A prosthetic thumb is swung by hand between two positions 68° apart, and this piece lets it click into each and stay there against at least 0.5 N m. With the swing axis as datum, the thumb's block presses a hardened 5 mm ball toward it with 61 N at 7 mm radius; the two rest positions are at (−6.2, −3.3) and (0.7, −7.0) mm. It lies in a 1.6 mm gap between that turning block and a fixed aluminium lug, with a 3 mm swing pin through the datum and a 2 mm dowel in the lug at (3.4, −3.4). The ball crosses it many times a day; 200 a year.

A steel ball under 61 N would soon groove the aluminium lug, so the track is a separate hardened plate of 420 stainless, 1.5 mm thick. That leaves 0.1 mm for the block to turn.

Each seat is simply a round hole. With a 4 mm mouth the 5 mm ball sinks 1 mm, so it never touches the lug behind. It meets the rim at 53°, which gives 61 N × 1.33 × 7 mm ≈ 0.57 N m before friction.

The plate hangs on the swing pin and the dowel, through holes with 0.1 mm of play, and is glued to the lug. The dowel takes the twist. The outline wraps pin, dowel and ball track, with 1.3 mm of metal round each seat.

Laser cutting gives the outline. The holes are drilled in a jig, for a clean round rim, before hardening; tumbling then smooths the ball's path.

The part in OpenSCAD (millimetres):

```openscad
// Detent plate. Hardened track of the thumb's ball, with a seat for each position.
//
// Drawn in the hand's frame, whose Y and Z are x and y here: the swing axis stands at (-23, -15.5).
// The face at z = 0 lies on the lug, and the ball runs on the one at z = 1.5.

$fn = 96;
eps = 0.01;

PIN = 2;
PIVOT = 3;
SWING_Y = -23;
SWING_Z = -15.5;
LATERAL = 62;
SWING = 68;
DETENT_R = 7;
THUMB_MOUTH = 4;
DETENT_PLATE_T = 1.5;
DETENT_DOWEL = [-19.6, -18.9];

// Y and Z of a point of the swing block at a swing angle.
function swung(radius, angle) =
    [SWING_Y - radius * sin(angle), SWING_Z - radius * cos(angle)];

// Each circle is [centre, radius].
DETENT_LUG = [
    [[SWING_Y, SWING_Z], 3.3],
    for (k = [0:2]) [swung(DETENT_R, LATERAL - k * SWING / 2), 3.3]
];
DETENT_PLATE = concat(DETENT_LUG, [[DETENT_DOWEL, 2]]);

// Each hole is [centre, diameter].
DETENT_HOLES = [
    [[SWING_Y, SWING_Z], PIVOT + 0.1],
    [DETENT_DOWEL, PIN + 0.1],
    for (angle = [LATERAL, LATERAL - SWING]) [swung(DETENT_R, angle), THUMB_MOUTH]
];

// The face inside a string drawn round the circles.
module profile(circles) {
    hull()
        for (c = circles)
            translate(c[0])
                circle(r = c[1]);
}

module hole(centre, diameter, depth) {
    translate([centre[0], centre[1], -eps])
        cylinder(d = diameter, h = depth + 2 * eps);
}

difference() {
    linear_extrude(height = DETENT_PLATE_T)
        profile(DETENT_PLATE);
    for (h = DETENT_HOLES)
        hole(h[0], h[1], DETENT_PLATE_T);
}
```
